A servomotor drives a robot's shoulder reducer through one long pinion, 1,500 of which are needed a year. Measured from the motor's flange face, the 35 mm motor shaft ends 25 mm out and has a 22 mm bore, 32 mm deep, to hold the pinion, and a 6 mm cross hole 16 mm out; the reducer's three input gears lie 139 to 153 mm out, evenly spaced with their centres 75 mm from the motor's axis, and have 57 teeth of module 2. It runs in oil at up to 3,250 rpm, reverses constantly, sees 65 N m at the peak, and also carries the holding brake's torque when the arm stands, so it must never slip in the shaft.

The 75 mm centre distance fixes the tooth number: 2 × 75 / 2 − 57 = 18. Three gears share the torque, so each mesh carries 65 / 0.018 / 3 = 1.2 kN, about 140 MPa at the tooth root over 14 mm. With constant reversals that calls for 16MnCr5, hobbed, case-hardened and ground.

The teeth run from 134 to 154 mm, past the gears at both ends, so the axial position isn't critical. Behind them the stem is 30 mm thick, just under the 31 mm root diameter, and the hob runs out freely. The three meshes balance each other sideways, so the long stem carries mainly torsion, 12 MPa.

A 21.97 mm shank goes 30 mm into the shaft with retaining compound. A 6 mm cross hole takes a spring pin as well: at 65 N m each end of the pin carries 65 / 0.022 = 3 kN, so it can hold the torque alone.

CAD program (CadQuery, mm):

```python
"""A2 pinion."""

import math
import cadquery as cq


def cos(angle):
    return math.cos(math.radians(angle))


def sin(angle):
    return math.sin(math.radians(angle))


def polar(r, angle):
    return r * cos(angle), r * sin(angle)


EASE = 0.04
PILOT, MODULE, TEETH = 25, 2, 18
NOSE_D, NOSE = 30, -25
SHANK_D, SHANK, CROSS_PIN, CROSS_PIN_Z = 22, 30, 6, -16  # the pinions slide into the main motors' shafts with retaining compound, and take a spring pin
A2_SEAT_Y = -90
A2_MOTOR_Y = 90
BACKLASH = 0.16
CHAMFER = 0.4


def flank(module, teeth, r):
    """Half the angle that a 20 degree involute tooth spans at a radius."""
    involute = lambda a: math.degrees(math.tan(a) - a)
    base = module * teeth / 2 * cos(20)
    return math.degrees((math.pi * module - BACKLASH) / (2 * module * teeth)) + involute(math.radians(20)) - involute(math.acos(min(base / r, 1)))


def gear_outline(sketch, module, teeth):
    """Draws a spur gear with a tooth on +X."""
    pitch = module * teeth / 2
    root, tip = pitch - 1.25 * module, pitch + module
    foot = max(root, pitch * cos(20))
    middle_r = (foot + tip) / 2
    low, half, top = (flank(module, teeth, r) for r in (foot, middle_r, tip))
    sketch = sketch.moveTo(*polar(root, -low))
    for k in range(teeth):
        middle = 360 * k / teeth
        if foot > root:
            sketch = sketch.lineTo(*polar(foot, middle - low))
        sketch = (
            sketch.threePointArc(polar(middle_r, middle - half), polar(tip, middle - top))
            .threePointArc(polar(tip, middle), polar(tip, middle + top))
            .threePointArc(polar(middle_r, middle + half), polar(foot, middle + low))
        )
        if foot > root:
            sketch = sketch.lineTo(*polar(root, middle + low))
        sketch = sketch.threePointArc(polar(root, middle + 180 / teeth), polar(root, middle + 360 / teeth - low))
    return sketch.close()


reach = A2_MOTOR_Y - A2_SEAT_Y - PILOT - 1
start, end, top = -reach, 20 - reach, NOSE + SHANK
tip_r = MODULE * (TEETH + 2) / 2
stem_r = NOSE_D / 2
shank_r = (SHANK_D - 0.75 * EASE) / 2

blank = (
    cq.Workplane("XZ")
    .polyline([
        (0, start),
        (tip_r - CHAMFER, start), (tip_r, start + CHAMFER),
        (tip_r, end - CHAMFER), (tip_r - CHAMFER, end),
        (stem_r, end),
        (stem_r, NOSE - CHAMFER), (stem_r - CHAMFER, NOSE),
        (shank_r, NOSE),
        (shank_r, top - CHAMFER), (shank_r - CHAMFER, top),
        (0, top),
    ])
    .close()
    .revolve(360, (0, 0), (0, 1))
)

tooth_gaps = gear_outline(
    cq.Workplane("XY", origin=(0, 0, start)).circle(MODULE * (TEETH + 4) / 2), MODULE, TEETH
).extrude(end - start)

cross_pin_hole = cq.Workplane("YZ", origin=(0, 0, CROSS_PIN_Z)).circle(CROSS_PIN / 2).extrude(SHANK_D, both=True)

result = blank.cut(tooth_gaps).cut(cross_pin_hole)
```
